- Where a servo's lead leaves its housing, this piece fills the gap and keeps a 10 N tug from the soldered joints inside.
- Lead: flat ribbon of three wires, 3.6 × 1.2 mm, threaded through before the plug goes on.
- Window: 5.0 × 2.5 mm, corners 0.5 mm, through a 1.2 mm wall. The wall is split along the window's long centre line, and its halves close over the piece.
- Datum: outside of the wall. Free depth is 3 mm outside and 3 mm behind the datum.
- Dust, sun and up to 50 °C.
- 100,000 a year.

The window closes like a jaw, so a soft piece slightly too big for it can do the gripping. I mould it in TPE.

The neck is 5.4 × 2.9 mm, 0.4 mm over the window each way. As the halves close, they press it onto the ribbon, which lies in a slot with only 0.05 mm to spare. Whether that friction holds 10 N has to be tested.

The neck is as long as the wall is thick. Outside stands a 6.6 × 3.4 mm block, 1.6 mm high with rounded edges. Inside, a flange 0.9 mm thick and 4.0 mm across the short way keeps the collar from being pulled out.

The neck would be an undercut if the mould opened along the lead. It parts through the axis instead, and one slide forms the ribbon's slot.

The part in CadQuery (millimetres):

```python
"""Cable collar. Its axis is Z, pointing out of the case; z = 0 lies on the wall's outside."""

import cadquery as cq

WALL = 1.2
LEAD_D = 1.2
COLLAR_W, COLLAR_T, COLLAR_H = 6.6, 3.4, 1.6
NECK_W = 5.4
NECK_T = 2.9
COLLAR_FLANGE = 0.9

collar = (
    cq.Workplane("XY")
    .rect(COLLAR_T, COLLAR_W)
    .extrude(COLLAR_H)
    .edges("|Z")
    .fillet(0.5)
    .faces(">Z")
    .edges()
    .fillet(0.25)
)
neck = cq.Workplane("XY").rect(NECK_T, NECK_W).extrude(-WALL).edges("|Z").fillet(0.6)
flange = (
    cq.Workplane("XY")
    .workplane(offset=-WALL)
    .rect(COLLAR_T + 0.6, COLLAR_W)
    .extrude(-COLLAR_FLANGE)
    .edges("|Z")
    .fillet(0.5)
)
slot = (
    cq.Workplane("XY")
    .slot2D(3 * LEAD_D + 0.05, LEAD_D + 0.05, 90)
    .extrude(COLLAR_T, both=True)
)

result = collar.union(neck).union(flange).cut(slot)
```
